Cover for the strip clamp at each end of a linear axis, 2,000 a year. It is the part customers see first, and it must come off with a small screwdriver when the strip is changed.

It sits in a channel 23 mm wide between two cheeks 7.5 mm high; zero is the channel's floor, at the axis's outer end. Each cheek has a groove 0.6 mm deep, from 0.2 to 1.7 mm up, with its 8 mm straight part centred 12.5 mm in. Underneath are a plate of 19.4 x 21.5 mm, also centred 12.5 mm in, and two screw heads at ±6 mm, whose tops are 3.8 mm up. The cover strip, 8 mm wide and 0.15 mm thick, runs out inward along the floor. The top should finish level with the cheeks.

The cheeks already hide the sides, so the cap is only a roof with two end walls, 25 mm long and 22.8 mm wide. That leaves 0.1 mm on each side in the channel. The roof and end walls are 1.3 mm, which clears the plate's length and leaves 2.4 mm over the screw heads.

On each side a tab 7 mm long and 1 mm thick hangs free between the end walls, so it can bend. Its barb stands out 0.5 mm and snaps into the groove. The barb's upper side slopes at 45 degrees, so a lever under the end wall brings the cap off without breaking it. With a plain outer end wall no screwdriver would get under: the wall stands on the floor, and the notch for the strip leaves only 0.35 mm above it, less than the 0.4 mm of a small blade. So the outer end wall has a slot 6 mm wide and 0.8 mm high in the middle of its lower edge. A 3 mm blade, 0.5 mm thick, goes in 1.75 mm, through the wall and up to the plate. Twisted on edge, it lifts the wall by 2.2 mm and the middle of the barbs by 1.1 mm; they leave the groove after 0.45 mm.

A notch of 8.8 x 0.5 mm in the inner end wall lets the strip out. ABS moulds with a clean coloured surface and is tough enough for the tabs. The outside has 1 degree of draft above its lowest 1.75 mm, which are straight.

The part in build123d (millimetres):

```python
"""Cap. A roof with two end walls; a tab on each side snaps into the housing's cheek.

The origin lies on the channel's floor in the middle of the cap, 12.5 in from the axis's outer end; y points inward, z up.
"""

import math
from build123d import *

DECK_Z = 39.5  # the channel's floor, on which the cover strip lies, above the housing's underside
HOUSING_H = 47
SNAP_Z = 0.2
SNAP_H = 1.5
CAP_L, CAP_W, CAP_WALL, CAP_R, CAP_DRAFT = 25, 22.8, 1.3, 0.6, 1
CAP_H = HOUSING_H - DECK_Z
TAB_L, TAB_T, BARB, BARB_LAND, CAP_ROOT_R = 7, 1, 0.5, 0.2, 0.4
CATCH_H = SNAP_Z + SNAP_H + 0.05
BARB_Z = CATCH_H - BARB  # above this the barb slopes back at 45 degrees, so that the cap can be levered off
PROFILE_H = 40
RECESS_W = 8.8
LEVER_W, LEVER_H = 6, 0.8  # slot for a 3 mm screwdriver blade, 0.5 thick
SIDES = (1, -1)


def symmetric(half):
    """An outline from its right half, given from the bottom up."""
    return [*half, *[(-u, v) for u, v in reversed(half)]]


def cap_blank():
    """The cap before it is cored out: a drafted block with its two barbs."""
    lean = math.tan(math.radians(CAP_DRAFT)) * (CAP_H - CATCH_H)
    with BuildPart() as blank:
        with BuildSketch():
            Rectangle(CAP_W, CAP_L)
        extrude(amount=CATCH_H)
        with BuildSketch(Plane.XY.offset(CATCH_H)):
            Rectangle(CAP_W, CAP_L)
        with BuildSketch(Plane.XY.offset(CAP_H)):
            Rectangle(CAP_W - 2 * lean, CAP_L - 2 * lean)
        loft()
        fillet(blank.edges().group_by(Axis.Z)[-1].filter_by(Axis.X), CAP_R)
        with BuildSketch(Plane.XZ):
            Polygon(*symmetric([(CAP_W / 2, SNAP_Z), (CAP_W / 2 + BARB, BARB_Z - BARB_LAND), (CAP_W / 2 + BARB, BARB_Z), (CAP_W / 2, CATCH_H)]), align=None)
        extrude(amount=TAB_L / 2, both=True)
    return blank.part


depth = CAP_H - CAP_WALL
lean = math.tan(math.radians(CAP_DRAFT)) * depth
with BuildPart() as cap:
    add(cap_blank())
    with BuildSketch():
        Rectangle(CAP_W - 2 * TAB_T, CAP_L - 2 * CAP_WALL)
    extrude(amount=depth, taper=CAP_DRAFT, mode=Mode.SUBTRACT)
    with BuildSketch(Plane.YZ):
        for s in SIDES:
            near, far = s * TAB_L / 2, s * (CAP_L / 2 - CAP_WALL)
            Polygon(*[(near, 0), (far, 0), (far - s * lean, depth), (near + s * lean, depth)][::s], align=None)
    extrude(amount=CAP_W, both=True, mode=Mode.SUBTRACT)
    ceiling = cap.edges().filter_by_position(Axis.Z, depth - 0.01, depth + 0.01)
    fillet([e for e in ceiling if e.length > CAP_W / 2 or abs(e.center().X) < CAP_W / 2 - TAB_T / 4], CAP_ROOT_R)
    with Locations((0, CAP_L / 2, 0)):
        Box(RECESS_W, 4 * CAP_WALL, 2 * (PROFILE_H - DECK_Z), mode=Mode.SUBTRACT)  # the strip leaves here
    with Locations((0, -CAP_L / 2, 0)):
        Box(LEVER_W, 4 * CAP_WALL, 2 * LEVER_H, mode=Mode.SUBTRACT)  # the screwdriver goes in here

result = cap.part
```
